This is the middle section of a splash-proof servo's case, 20 x 40 mm in plan and 22 high, clamped between two covers by four 1.8 mm screws at ±8.1 and ±18.1 from its centre; 50,000 are needed a year. It holds a motor can 17 mm across, upright on the long centreline 10.05 from the centre, and must carry off its heat, 21 W for up to 8 s and about 2 W after that. A gear deck of 17.72 x 37.72 mm, notched round the screws, sits 3.2 below the upper face, and a circuit board 16.5 wide at the other end of the case must be stopped level with the lower face.

Heat decides the material: aluminium carries it from the can to the outside. The section is the same over most of the height, so it is extruded, sawn and faced, then tumbled and anodised.

The cradle is 17.25 across, which leaves 0.125 a side for adhesive, and it wraps the can except for a 14 mm gap toward the board and the slits of two screw channels. Beside it the wall is still 1.37 thick; elsewhere it is 1.3, except for 1.05 round the deck's recess and 0.9 outside the screws. The 2 mm screw channels open into the main void through 1.5 slits, so the die needs one core and no thin separate ones. Four ledges, 1.2 wide, run from the lower face up to the deck's recess, and their lower ends stop the board.

The deck's recess is milled. It measures 17.9 x 37.9, which gives the deck 0.09 a side, and its 1.85 corner radii let a 3 mm cutter round. A small cone at the cradle's upper mouth leads the motor in.

CAD program (CadQuery, mm):

```python
"""Shell."""

from math import atan2, degrees
import cadquery as cq

WIDTH, LENGTH, CORNER_R = 20, 40, 1.5  # the length is the standard servo body's
SHELL_Z, SHELL_H = 6, 22
SEAM_Z = SHELL_Z + SHELL_H
WALL = 1.2  # mouldings
SCREW_X, SCREW_Y = 8.1, 18.1
SCREWS = [(sx * SCREW_X, sy * SCREW_Y) for sy in (-1, 1) for sx in (-1, 1)]
SCREW_HOLE = 2
CORNER_POST_R = 1.9
PIN_CENTRES, OUTPUT_CENTRES = 9.2, 10.85  # of the shifted teeth
OUTPUT_Y = 10
CENTRE_Y = OUTPUT_Y - OUTPUT_CENTRES
MOTOR_Y = CENTRE_Y - PIN_CENTRES
DECK_Z = 24.8
SHELL_WALL, CRADLE_D, CRADLE_LEAD, HORN_X, HORN_Y = 1.3, 17.25, 0.2, 7, -4
CHANNEL_R, CHANNEL_SLIT, PROFILE_R = 2, 1.5, 0.3
LEDGE_X, LEDGE_W, LEDGE_YS = 7.75, 1.2, (4.2, 13.5)
RECESS_GROW = 0.15  # beyond the top cover's room; it leaves the deck 0.09 a side
SPIGOT_R = 1.7
ROOM_W, ROOM_L = WIDTH - 2 * WALL, LENGTH - 2 * WALL
BORE_W, BORE_L = WIDTH - 2 * SHELL_WALL, LENGTH - 2 * SHELL_WALL


def between_corners(width, length, radius, blend):
    """A rectangle that gives way to the four screws."""
    return (
        cq.Sketch()
        .rect(width, length)
        .push(SCREWS)
        .circle(radius, mode="s")
        .reset()
        .clean()
        .vertices()
        .fillet(blend)
        .reset()
    )


def deck_outline(grow):
    """The top cover's room with millable corners, grown all round."""
    return between_corners(ROOM_W + 2 * grow, ROOM_L + 2 * grow, CORNER_POST_R - grow, SPIGOT_R + grow)


def shell_void():
    """The extrusion's inside: motor cradle, four open screw channels, and ledges for deck and board."""
    rear = BORE_L / 2
    channels = []
    for x, y in SCREWS:
        toward = degrees(atan2((MOTOR_Y if y < 0 else OUTPUT_Y) - y, -x))
        channels.append(cq.Location((x, y, 0), (0, 0, 1), toward))
    return (
        cq.Sketch()
        .push([(0, (HORN_Y + rear) / 2)])
        .rect(BORE_W, rear - HORN_Y)
        .reset()
        .push(SCREWS[2:])
        .circle(CHANNEL_R, mode="s")
        .reset()
        .push([(side * (LEDGE_X + 1), y) for side in (-1, 1) for y in LEDGE_YS])
        .rect(2, LEDGE_W, mode="s")
        .reset()
        .push([(0, MOTOR_Y)])
        .circle(CRADLE_D / 2)
        .reset()
        .push([(0, MOTOR_Y / 2)])
        .rect(2 * HORN_X, -MOTOR_Y)
        .reset()
        .push(channels)
        .circle(SCREW_HOLE / 2)
        .reset()
        .push([channel * cq.Location((2, 0, 0)) for channel in channels])
        .rect(4, CHANNEL_SLIT)
        .reset()
        .clean()
        .vertices()
        .fillet(PROFILE_R)
        .reset()
    )


shell = (
    cq.Workplane("XY")
    .rect(WIDTH, LENGTH)
    .extrude(SHELL_H)
    .edges("|Z")
    .fillet(CORNER_R)
    .cut(cq.Workplane("XY").placeSketch(shell_void()).extrude(SHELL_H))
)

# Recess for the gear deck, and the lead-in of the cradle in its floor
recess = (
    cq.Workplane("XY", origin=(0, 0, SHELL_H))
    .placeSketch(deck_outline(RECESS_GROW))
    .extrude(DECK_Z - SEAM_Z)
)
lead_in = cq.Solid.makeCone(
    CRADLE_D / 2 - CRADLE_LEAD,
    CRADLE_D / 2 + CRADLE_LEAD,
    2 * CRADLE_LEAD,
    pnt=cq.Vector(0, MOTOR_Y, DECK_Z - SHELL_Z - 2 * CRADLE_LEAD),
)

result = shell.cut(recess).cut(cq.Workplane(obj=lead_in))
```
